- Takes a toothed belt's drive into the strain wave reducer of a robot's wrist, at about 7,000 rpm and 0.19 N m peak.
- Datum: middle of the belt, z outward along the shaft.
- Belt: round-tooth, 3 mm pitch, 6 mm wide; 24 teeth are needed here for the ratio.
- Two 8 × 16 × 5 mm ball bearings fill z = −5.2 to −15.2. Outside them is a wall with a 13 mm hole, its face at z = −4.2.
- The reducer's cam butts on the inner bearing at z = −15.2. Its 8 mm socket, with a 0.5 mm flat, ends at z = −19.7; an M3 thread goes on to −22.7.
- The cam has to be held endwise from the belt's side.
- A cover lies at z = 4.8.
- Yearly need: 500.

There is little length between wall and cover, so I make pulley and shaft in one piece of C45. A separate pulley would need a hub and set screw that don't fit. The toothed part is 7 mm wide, which leaves 0.7 mm to the wall and 1.3 mm to the cover.

A 10.4 mm collar passes the 13 mm hole and butts on the outer bearing. The journal is ground to 7.995 mm, so the rings go on without visible play. Its tip has a flat 0.5 mm deep and 4.3 mm long to turn the cam, and stops 0.5 mm short of the socket's end.

A 3.4 mm hole runs right through. An M3 × 20 screw in it pulls the cam against the bearings and the collar. Its head sits in a 6 mm well, 6.2 mm deep, below the end face. Torsion in the hollow journal is about 2 MPa, so fit decides the size, not strength. Turning comes first, then the grooves and flat are milled.

The part in build123d (millimetres):

```python
"""Pulley shaft. The input of J5. Its flat turns the wave generator, and a screw through it draws that against the two bearings."""

import math
from functools import cache
from typing import NamedTuple
from build123d import *

LEAD_IN = 0.5
PITCH, FINE_PITCH = {3: 0.5, 4: 0.7, 5: 0.8, 8: 1.25, 10: 1.5, 16: 1.5}, 1
CLEARANCE = {3: 3.4, 4: 4.5, 5: 5.5, 10: 11}
SNUG = 0.005
UP, DOWN = (Align.CENTER, Align.CENTER, Align.MIN), (Align.CENTER, Align.CENTER, Align.MAX)


def spot(up, place, level, tilt=0):
    """A frame whose z points the way "up", at a level on that axis and a place on the two other axes."""
    origin, normal, k = list(place), [0, 0, 0], "XYZ".index(up[1])
    origin.insert(k, level)
    normal[k] = int(up[0] + "1")
    return Rot(0, tilt, 0) * Plane(origin, x_dir=(1, 0, 0) if k else (0, 1, 0), z_dir=normal).location


class Tooth(NamedTuple):
    """A round-tooth (HTD) profile: the belt's back and land from the pitch line, the pulley's groove, and the belt's tooth."""
    pitch: float
    back: float
    land: float
    depth: float
    groove_r: float
    tip_r: float
    height: float
    tooth_r: float
    root_r: float


class Belt(NamedTuple):
    tooth: Tooth
    width: float
    length: float
    driver: int
    driven: int

    @property
    def radii(self):
        return [teeth * self.tooth.pitch / math.tau for teeth in (self.driver, self.driven)]

    @property
    def centres(self):
        r1, r2 = self.radii
        free = (self.length - math.pi * (r1 + r2)) / 4
        return free + math.sqrt(free ** 2 - (r1 - r2) ** 2 / 2)

    @property
    def slant(self):
        return math.asin((self.radii[0] - self.radii[1]) / self.centres)


FLAT_RING = 10
CAM_FROM = 0.5
CAM_FLOOR = 3
SHAFT_FLAT = 0.5
HTD_3 = Tooth(3, 0.8, 0.38, 1.28, 1, 0.28, 1.22, 0.87, 0.26)  # the groove's bottom suits a stock cutter, for R 0.91
J5_BELT = Belt(HTD_3, 6, 300, 30, 24)
INPUT_BEARING = (8, 16, 5)
FORK_GAP = 36
FOREARM_RIM = 44
J5_BELT_Y = 48.2
WRIST_HALF = FORK_GAP - 1
J5_SEAT = WRIST_HALF - FLAT_RING


def sector(r, width, span, corner):
    """A piece of a ring of mean radius r, with round corners and its middle on +x."""
    inner, outer = ([Vector(radius, 0).rotate(Axis.Z, side * span / 2) for side in (-1, 0, 1)] for radius in (r - width / 2, r + width / 2))
    face = Face(Wire([Edge.make_three_point_arc(*outer), Edge.make_line(outer[2], inner[2]), Edge.make_three_point_arc(*inner[::-1]), Edge.make_line(inner[0], outer[0])]))
    return face.fillet_2d(corner, face.vertices())


class Cut(NamedTuple):
    """A machined feature, made from the side "up" at each of its places, from the level top to the level floor.

    face: all above the floor. pocket: size is length, width, corner. ring: size is inner and outer diameter. fan: the lower half of a ring.
    arc: size is mean radius, width, span, corner, and the angle of its middle.
    bore, seat (H7, with a lead-in), drill, ream, spot (flat bottom), sink (90 degrees): size is the diameter.
    tap: blind, threaded to the floor and drilled three pitches on. thread: tapped through.
    """
    kind: str
    note: str
    up: str
    places: list
    size: object
    top: float
    floor: float
    tilt: float = 0
    fine: bool = False

    @property
    def pitch(self):
        return FINE_PITCH if self.fine else PITCH[self.size]

    @property
    def depth(self):
        return abs(self.top - self.floor)


def cutter(cut):
    """What a feature takes away, with its mouth on z = 0."""
    with BuildPart() as tool:
        if cut.kind == "face":
            Box(1000, 1000, cut.depth, align=DOWN)
            Box(1000, 1000, 20, align=UP)
        elif cut.kind == "pocket":
            with BuildSketch():
                RectangleRounded(*cut.size)
            extrude(amount=-cut.depth)
        elif cut.kind == "arc":
            extrude(Rot(0, 0, cut.size[4]) * sector(*cut.size[:4]), amount=cut.depth, dir=(0, 0, -1))
        elif cut.kind in ("ring", "fan"):
            Cylinder(cut.size[1] / 2, cut.depth, align=DOWN)
            Hole(cut.size[0] / 2)
        elif cut.kind == "sink":
            Cone(cut.size / 2 - cut.depth, cut.size / 2, cut.depth, align=DOWN)
        else:
            Cylinder(cut.size / 2, cut.depth, align=DOWN)
        if cut.kind == "fan":
            split(bisect_by=Plane.XZ, keep=Keep.TOP if cut.up == "-Y" else Keep.BOTTOM)
        if cut.kind == "seat":
            Cone(cut.size / 2, cut.size / 2 + LEAD_IN, LEAD_IN, align=DOWN)
        if cut.kind == "tap":
            Cylinder((cut.size - cut.pitch) / 2, cut.depth + 3 * cut.pitch, align=DOWN)
    return tool.part


def machine(cuts):
    """Takes the features off the part that is being built, one after the other."""
    for cut in cuts:
        tool = cutter(cut)
        with Locations(*[spot(cut.up, place, cut.top, cut.tilt) for place in cut.places]):
            add(tool, mode=Mode.SUBTRACT, clean=False)


INPUT_LIP = 1
INPUT_FLOOR = FOREARM_RIM - INPUT_LIP


def tip_circle(tooth, teeth):
    return teeth * tooth.pitch / math.pi - 2 * tooth.land


def groove_centre(tooth, teeth):
    return tip_circle(tooth, teeth) / 2 - tooth.depth + tooth.groove_r


@cache
def toothed(tooth, teeth):
    """The section of an HTD pulley. Each groove flares into two tip radii, which clear the root fillets of the belt's tooth."""
    with BuildSketch() as wheel:
        Circle(tip_circle(tooth, teeth) / 2)
        with PolarLocations(groove_centre(tooth, teeth), teeth):
            Circle(tooth.groove_r, mode=Mode.SUBTRACT)
        fillet(wheel.vertices(), tooth.tip_r)
    return wheel.sketch


SHAFT_HALF, SHAFT_COLLAR = J5_BELT.width / 2 + 0.5, 10.4
SHAFT_SHOULDER, SHAFT_TIP, SHAFT_FLAT_LENGTH = INPUT_FLOOR - J5_BELT_Y, J5_SEAT + CAM_FROM + CAM_FLOOR + 0.5 - J5_BELT_Y, 4.3
SHAFT_SCREW_SEAT, SHAFT_WELL = J5_SEAT + CAM_FROM + 20 - J5_BELT_Y, 6
PULLEY_SHAFT_CUTS = [
    Cut("pocket", "flat for the wave generator", "-Z", [(INPUT_BEARING[0] / 2 - SHAFT_FLAT + 3.5, 0)], (7, 16, 3.2), SHAFT_TIP, SHAFT_TIP + SHAFT_FLAT_LENGTH),
]

profile = toothed(HTD_3, J5_BELT.driven)
with BuildPart() as shaft:
    Cylinder((INPUT_BEARING[0] - SNUG) / 2, -SHAFT_TIP, align=DOWN)
    chamfer(shaft.edges().sort_by(Axis.Z)[0], 0.4)
    Cylinder(SHAFT_COLLAR / 2, -SHAFT_SHOULDER, align=DOWN)
    extrude(profile, amount=SHAFT_HALF, both=True)
    with Locations((0, 0, SHAFT_HALF)):
        CounterBoreHole(CLEARANCE[3] / 2, SHAFT_WELL / 2, SHAFT_HALF - SHAFT_SCREW_SEAT)
    machine(PULLEY_SHAFT_CUTS)

result = shaft.part
```
